- Root of a robot thumb: turns in the palm about an upright axis and carries the next joint with its motor. 300 a year.
- Datum: that axis; heights z from the wrist face; y along the thumb.
- Bearings: two, 15 × 21 × 4, between z = 24 and 40. A drive wheel sits between them, held by two 2 mm keys at z = 32.
- Motor: 12 mm, enters from below; its face stands at z = 44.1. A 2 mm cross pin holds it at y = 6.2, z = 42.3.
- Its worm: centred at z = 54, bearings 11 mm across, up to z = 63.6.
- Next joint: 3 mm pin at y = 13.8, z = 54. A wheel on it, 6 mm wide and 21 mm across, swings from -33 to 27°.
- Angle magnet, 3 × 1.5 mm, at z = 42.6, facing away from the thumb.
- Next joint's angle sensor, 4 × 3 × 1.4 mm: at y = 7.2, z = 54, sunk in the outside of the ear at +x. It reads a magnet in the wheel.
- Load: 30 N along z, 117 mm out.

The motor has to stand inside the part that turns, so the stem is a tube: 15 mm outside for the bearings, 12 mm inside for the motor. Its wall is 1.5 mm. The thumb's load bends it with 30 N × 117 mm = 3.5 N m; over a section modulus of 195 mm³ that is 18 MPa, before the key holes. 7075-T6 carries this easily at low mass.

Stem and stepped bore share one axis. The outside is turned first, and the rest is milled.

Above the bearings a flange, 17 mm across, rests on the upper inner ring. It also gives the motor's cross pin and the magnet enough metal, which the thin stem couldn't.

Two ears reach out to the next joint. A slot 6.2 mm wide takes the wheel, and each ear is 2.7 mm thick and bored to 4 mm for a bush on the 3 mm pin. Under the sensor's pocket 1.3 mm of the one ear is left. The slot deepens in steps toward the worm, following the round wheel, so that no more of the worm's housing is cut away than needed.

The slot's corners are rounded to 1.3 mm. If it ended at the height of the motor's face all the way out, the ends of the wheel's teeth would run up to 0.2 mm into the two lower ones when the thumb swings up. So from y = 8.2 outward the slot goes down to z = 42.6, which takes the rounding below the ears. Its two deeper steps reach 8.5 and 6.6 mm above and below the pin; 8.2 and 6.4 mm would leave the teeth 0.01 mm at best. This way they clear every corner by about 0.07 mm.

The part in FreeCAD (millimetres):

```python
"""Thumb yoke."""

import math

import FreeCAD as App
import Part
from FreeCAD import Vector

MODULE = 0.7
WORM_D = 8
BEARING_D, BEARING_W, BEARING_AT = 11, 3, 6.6  # a pair of angular contact 718/5, face to face, from the worm's middle
NOSE_D = 12
MOTOR_AT = 9.9
MOTOR_PIN_AT = 11.7
MOTOR_PIN_R = 6.2
THUMB_WHEEL = (28, 6)
PRESS = 0.02
BEARING_PRESS = 0.01
BOND = 0.02
LEAD_IN = 0.3
HALL_SENSOR = (4, 3, 1.4)
MAGNET_SEAT = 3.1
JOINT_PIN = 3
TIP_PIN = 2
BUSH_WALL = 0.5
TIP_HOLE = TIP_PIN - PRESS
THUMB_Z = 57
THUMB_ANGLE = 39
SWING_Y = 3
WHEEL_MAGNET_R = 6.6
STEM_D = 15
STEM_Z = (24, 40)
OPPOSITION_Z = 32
STEM_KEYS = (240, 290)
STEM_KEY = (2, 4)
YOKE_EAR_X = 5.8
YOKE_EAR_R = 4

X, Y, Z = Vector(1, 0, 0), Vector(0, 1, 0), Vector(0, 0, 1)


def polar(r, angle, centre=(0, 0)):
    return centre[0] + r * math.cos(math.radians(angle)), centre[1] + r * math.sin(math.radians(angle))


def oblong(low, high, way, r):
    """A box between two corners, with its edges along `way` rounded."""
    size = high - low
    box = Part.makeBox(size.x, size.y, size.z, low)
    return box.makeFillet(r, [e for e in box.Edges if abs(e.Curve.Direction.dot(way)) > 0.9])


def spun(corners):
    """A half section (radius, z), revolved about z."""
    points = [Vector(r, 0, z) for r, z in corners]
    return Part.Face(Part.makePolygon(points + points[:1])).revolve(Vector(0, 0, 0), Z, 360)


def bore(at, way, d, depth, kind="drill", mouth=0):
    """The tool for a hole; all but the flat-bottomed end in a drill's point.

    kind: drill, ream, flat (bottomed) or bore; mouth: across its countersink
    """
    r = d / 2
    start = [(0, -1), (mouth / 2, -1), (mouth / 2, 0), (r, mouth / 2 - r)] if mouth else [(0, -1), (r, -1)]
    tool = spun([*start, (r, depth), (0, depth + (0 if kind in ("flat", "bore") else 0.6 * r))])
    tool.Placement = App.Placement(at, App.Rotation(Z, way))
    return tool


def cross(at, half, d, kind="ream"):
    """A hole along x through a piece that is 2 x half wide."""
    return bore(Vector(half, *at), Vector(-1, 0, 0), d, 2 * half + 0.5, kind)


def centres(wheel):
    return (wheel[0] * MODULE + WORM_D) / 2


SWING_AT = SWING_Y, centres(THUMB_WHEEL)


def stem_key_bores(r, depth, z=0, turn=0):
    return [bore(Vector(*polar(r, a - turn), z), Vector(*polar(-1, a - turn), 0), STEM_KEY[0], depth) for a in STEM_KEYS]


def drive_bores(centre, way, mouth):
    """The stepped bore for a motor's nose with its worm and bearings, which go in along `way` from `mouth` before the worm's middle."""
    at, step, end = centre - way * mouth, centre - way * MOTOR_AT, MOTOR_AT + BEARING_AT + BEARING_W
    return [
        bore(at, way, NOSE_D + BOND, mouth - MOTOR_AT, "bore", NOSE_D + 2 * LEAD_IN),
        bore(step, way, BEARING_D + BOND, end, "bore", BEARING_D + 2 * LEAD_IN),
        bore(step, way, BEARING_D - 2, end + 0.4, "flat"),
    ]


SWING_Z = THUMB_Z - SWING_AT[0]
SWING_SENSOR = (SWING_AT[0], SWING_AT[1] - WHEEL_MAGNET_R)
YOKE_R, YOKE_FLANGE, YOKE_NECK, YOKE_TOP, YOKE_MAGNET = STEM_D / 2, 17, SWING_Z - MOTOR_AT, SWING_Z + 11.2, (42.6, 1)  # the magnet's height and depth
YOKE_TURN = THUMB_ANGLE + 90


def yoke_bores():
    return [
        *drive_bores(Vector(0, 0, SWING_Z), Z, SWING_Z - STEM_Z[0]),
        cross((SWING_AT[1], SWING_Z), YOKE_EAR_X, JOINT_PIN + 2 * BUSH_WALL),
        cross((MOTOR_PIN_R, SWING_Z - MOTOR_PIN_AT), YOKE_FLANGE / 2, TIP_HOLE),
        *stem_key_bores(STEM_D / 2 + 0.1, 2, OPPOSITION_Z, YOKE_TURN),
        bore(Vector(0, -YOKE_FLANGE / 2, YOKE_MAGNET[0]), Y, MAGNET_SEAT, YOKE_MAGNET[1], "flat"),
    ]


def make_thumb_yoke():
    """Turns about z, with the thumb along +y; the swing motor stands in its hollow stem."""
    (low, high), y, nose = STEM_Z, SWING_SENSOR[1], (SWING_AT[1], SWING_Z)
    r, slot = (STEM_D + BEARING_PRESS) / 2, THUMB_WHEEL[1] / 2 + 0.1

    yoke = spun([
        (0, low), (r - LEAD_IN, low), (r, low + LEAD_IN), (r, high),
        (YOKE_FLANGE / 2, high), (YOKE_FLANGE / 2, YOKE_NECK),
        (YOKE_R, YOKE_NECK), (YOKE_R, YOKE_TOP), (0, YOKE_TOP),
    ])

    # the ears, with their round nose
    under, tip, over = [Vector(-YOKE_EAR_X, *polar(YOKE_EAR_R, a, nose)) for a in (-48, 4, 56)]
    sides = Part.makePolygon([
        over,
        Vector(-YOKE_EAR_X, 4.6, YOKE_TOP),
        Vector(-YOKE_EAR_X, 0, YOKE_TOP),
        Vector(-YOKE_EAR_X, 0, YOKE_NECK),
        Vector(-YOKE_EAR_X, YOKE_FLANGE / 2 + 0.3, YOKE_NECK),
        under,
    ])
    ears = Part.Face(Part.Wire(sides.Edges + [Part.Arc(under, tip, over).toShape()]))
    yoke = yoke.fuse(ears.extrude(X * (2 * YOKE_EAR_X))).removeSplitter()

    # the slope from the top down to the nose
    corners = [Vector(-YOKE_R, *p) for p in ((4.6, YOKE_TOP), polar(YOKE_EAR_R, 56, nose), (20, YOKE_TOP))]
    slope = Part.Face(Part.makePolygon(corners + corners[:1]))
    yoke = yoke.cut(slope.extrude(X * (2 * YOKE_R))).removeSplitter()

    for down, up, floor in ((11.4, 12, 8.2), (MOTOR_AT, 12, 6.4), (8.5, 8.5, 4.9), (6.6, 6.6, 3)):  # the wheel; the first step takes the corners' rounding below the ears
        yoke = yoke.cut(oblong(Vector(-slot, floor, SWING_Z - down), Vector(slot, 20, SWING_Z + up), Y, 1.3)).removeSplitter()

    yoke = yoke.cut(oblong(Vector(YOKE_EAR_X - HALL_SENSOR[2], y - 1.6, SWING_Z - 2.1), Vector(YOKE_R, y + 1.6, SWING_Z + 2.1), X, 1.3))  # the sensor

    for tool in yoke_bores():
        yoke = yoke.cut(tool)
    return yoke.removeSplitter()


result = make_thumb_yoke()
Part.show(result)
```
